A 9 mm wide HTD 5M belt takes the drive from a small servo motor to the gear of a robot's wrist joint, one to one. Both shafts are 11 mm with a 4 mm key that stands 1.5 mm proud, and the same pulley is to fit both, so 800 are needed for 400 robots. The shafts are 130 mm apart and the belt is 380 mm long. The two pulleys face opposite ways, and together they must keep the belt from wandering off. The motor gives 1.9 N m at its peak and runs at up to 5,500 rpm, reversing all the time, under a closed cover. The pulley must not creep along its shaft.

A 380 mm belt on 130 mm centres leaves 120 mm for the two half turns, which means 24 teeth. The rim is then 37.05 mm across.

The pulley reverses constantly, so it should be light: aluminium 6061-T6, turned from bar, with the grooves milled. Peak pull in the belt is 1.9 / 0.019 = 100 N, and the key's flank sees about 350 N, or some 20 MPa.

The toothed part is 11 mm long, 1 mm more than the belt on each side. There is one flange only, 42 mm across and 1.5 thick. As the two pulleys face opposite ways, each guards one edge of the belt, and the grooves can be milled out through the open end. An M3 set screw goes in through the bottom of a groove and presses on the key; it ends below the groove, clear of the belt's tooth.

The model, in CadQuery:

```python
"""Pulley."""

import math
import cadquery as cq


def polar(r, angle):
    return r * math.cos(math.radians(angle)), r * math.sin(math.radians(angle))


KEY_WIDTH, KEY_HEIGHT = 4, 1.5  # DIN 6885: width, height over the shaft
KEY_ROOF = 0.3
LEAD_IN = 0.5

SHAFT = 11
PULLEY_TEETH = 24
PULLEY_D, PULLEY_GROOVE, PULLEY_FLARE, PULLEY_TIP = 37.05, (1.65, 2.2), 6, 0.5  # HTD 5M groove: its radius and depth, the angle of its flanks, the radius of its tips
FLANGE_D, FLANGE = 42, 1.5
FLANGE_LEAD_IN = FLANGE / 4
TOP = 12.5
PULLEY_MIDDLE = 7
TAP_D, TAP_DEPTH = 3, 12.5


def pulley_groove():
    """Where one side of the groove on +x leaves the rim, the middle of its rounded tip, and where its straight flank ends and starts."""
    (radius, depth), rim = PULLEY_GROOVE, PULLEY_D / 2
    along, across = cq.Vector(*polar(1, PULLEY_FLARE)), cq.Vector(*polar(1, PULLEY_FLARE + 90))
    foot = cq.Vector(rim - depth + radius, 0) + across * radius
    beside = foot + across * PULLEY_TIP
    flank = math.sqrt((rim - PULLEY_TIP) ** 2 - beside.dot(across) ** 2) - beside.dot(along)
    centre = beside + along * flank
    outward = centre.normalized()
    middle = centre + (outward - across).normalized() * PULLEY_TIP
    return outward * rim, middle, foot + along * flank, foot


r, flange_r, bore_r = PULLEY_D / 2, FLANGE_D / 2, SHAFT / 2

# The turned body, with a lead-in on each standing edge
pulley = (
    cq.Workplane("XZ")
    .polyline([
        (flange_r - FLANGE_LEAD_IN, 0),
        (flange_r, FLANGE_LEAD_IN),
        (flange_r, FLANGE - FLANGE_LEAD_IN),
        (flange_r - FLANGE_LEAD_IN, FLANGE),
        (r, FLANGE),
        (r, TOP - LEAD_IN),
        (r - LEAD_IN, TOP),
        (bore_r + LEAD_IN, TOP),
        (bore_r, TOP - LEAD_IN),
        (bore_r, LEAD_IN),
        (bore_r + LEAD_IN, 0),
    ])
    .close()
    .revolve(360, (0, 0, 0), (0, 1, 0))
)

# The grooves for the belt
tip, middle, head, foot = pulley_groove()
groove = (
    cq.Workplane("XY", origin=(0, 0, FLANGE))
    .moveTo(foot.x, foot.y)
    .lineTo(head.x, head.y)
    .threePointArc((middle.x, middle.y), (tip.x, tip.y))
    .lineTo(tip.x + 1, tip.y)
    .lineTo(tip.x + 1, -tip.y)
    .lineTo(tip.x, -tip.y)
    .threePointArc((middle.x, -middle.y), (head.x, -head.y))
    .lineTo(foot.x, -foot.y)
    .threePointArc((r - PULLEY_GROOVE[1], 0), (foot.x, foot.y))
    .close()
    .extrude(TOP - FLANGE)
)
for k in range(PULLEY_TEETH):
    pulley = pulley.cut(groove.rotate((0, 0, 0), (0, 0, 1), k * 360 / PULLEY_TEETH))

# The keyway
keyway = cq.Workplane("XY").box(
    bore_r + KEY_HEIGHT + KEY_ROOF, KEY_WIDTH, TOP, centered=(False, True, False)
)
pulley = pulley.cut(keyway)

# The set screw's hole, from the rim into the keyway
screw = (
    cq.Workplane("YZ", origin=(r, 0, PULLEY_MIDDLE))
    .circle(TAP_D / 2)
    .extrude(-TAP_DEPTH)
)
result = pulley.cut(screw)
```
